The lifting deck of a die cart hangs on one leaf chain, whose M20 anchor bolt ends in this piece and pulls it upward with up to 40 kN. Measured from the lift ram's axis, the bolt stands 97.3 mm to the left; the deck's cross bulkhead is 99 mm ahead and its left girder 280 mm to the left, both upright steel faces to build on, and a 15 mm rib from the bulkhead, 100 mm high there and 120 mm long, comes down on top, 135 mm to the left. As the deck rises, the piece passes a fixed ram stay that reaches 66 mm left of the axis and a wall 99 mm behind it. Twenty are wanted each year, for indoor use.

The bolt hangs 99 mm off the bulkhead, so this is a bracket in bending. I make it a flat plate welded along two edges, to the bulkhead over 208 mm and to the girder over 85 mm. The bolt pulls only 25 mm from the inner end of the bulkhead's edge, so at a spread of 45° about 25 + 99 = 124 mm of that edge works. Taking it alone and leaving out the rib, 25 mm of thickness gives 40,000 × 99 / 12,917 = 307 MPa, close to the 345 MPa at which S355 of this thickness yields. That is too little in hand for a deck on one chain, so the plate must not go without its rib: 15 mm thick and 100 mm high at the bulkhead, the rib by itself would take the same moment at 40,000 × 99 / 25,000 = 158 MPa, under half its yield.

The inner edge lies 72 mm from the ram's axis. That clears the stay by 6 mm and still leaves 14 mm of steel beside the bolt's hole. The rear edge stops 36 mm behind the bolt, far from the wall, and runs obliquely forward to the girder; its two free corners are rounded by 15 mm.

The hole is 22 mm, so the bolt can find the chain's line after welding. Outline and hole need only laser and drill.

The part in build123d (millimetres):

```python
"""Anchor plate.

The origin is the bolt's axis at the plate's underside, 97.3 mm left of the ram's axis; x runs forward, y to the left, z up.
The places in capitals count x from the deck's rear edge, y from the ram's axis and z from the floor.
"""

import math
from build123d import *

RAM_X = 866
PITCH = 25.4
CHAIN_Y = PITCH / 2 / math.sin(math.radians(7.5))
ANCHOR_PLATE_X, ANCHOR_PLATE_Y, ANCHOR_PLATE_Z = 830, 72, (255, 280)
GIRDER_Y = (280, 300)
BULKHEAD_X = (965, 985)
CLEAR = {3: 3.4, 4: 4.5, 5: 5.5, 6: 6.6, 8: 9, 10: 11, 12: 13.5, 16: 17.5, 20: 22}


def size(span):
    return span[1] - span[0]


def datum(u, v):
    """Sketch in the cart's own sizes, with this point as the piece's origin."""
    return Locations((-u, -v))


def outline(*corners, mode=Mode.ADD):
    """A polygon; a third number rounds that corner."""
    face = Face(Wire.make_polygon([c[:2] for c in corners]))
    for u, v, radius in (c for c in corners if len(c) > 2):
        face = face.fillet_2d(radius, [face.vertices().sort_by_distance((u, v, 0))[0]])
    add(face, mode=mode)


def holes(diameter, points):
    with Locations(*points):
        Circle(diameter / 2, mode=Mode.SUBTRACT)


with BuildPart() as plate:
    with BuildSketch(), datum(RAM_X, CHAIN_Y):
        outline((ANCHOR_PLATE_X, ANCHOR_PLATE_Y, 15), (BULKHEAD_X[0], ANCHOR_PLATE_Y), (BULKHEAD_X[0], GIRDER_Y[0]), (ANCHOR_PLATE_X + 50, GIRDER_Y[0]), (ANCHOR_PLATE_X, ANCHOR_PLATE_Y + 70, 15))
        holes(CLEAR[20], [(RAM_X, CHAIN_Y)])
    extrude(amount=size(ANCHOR_PLATE_Z))

result = plate.part
```
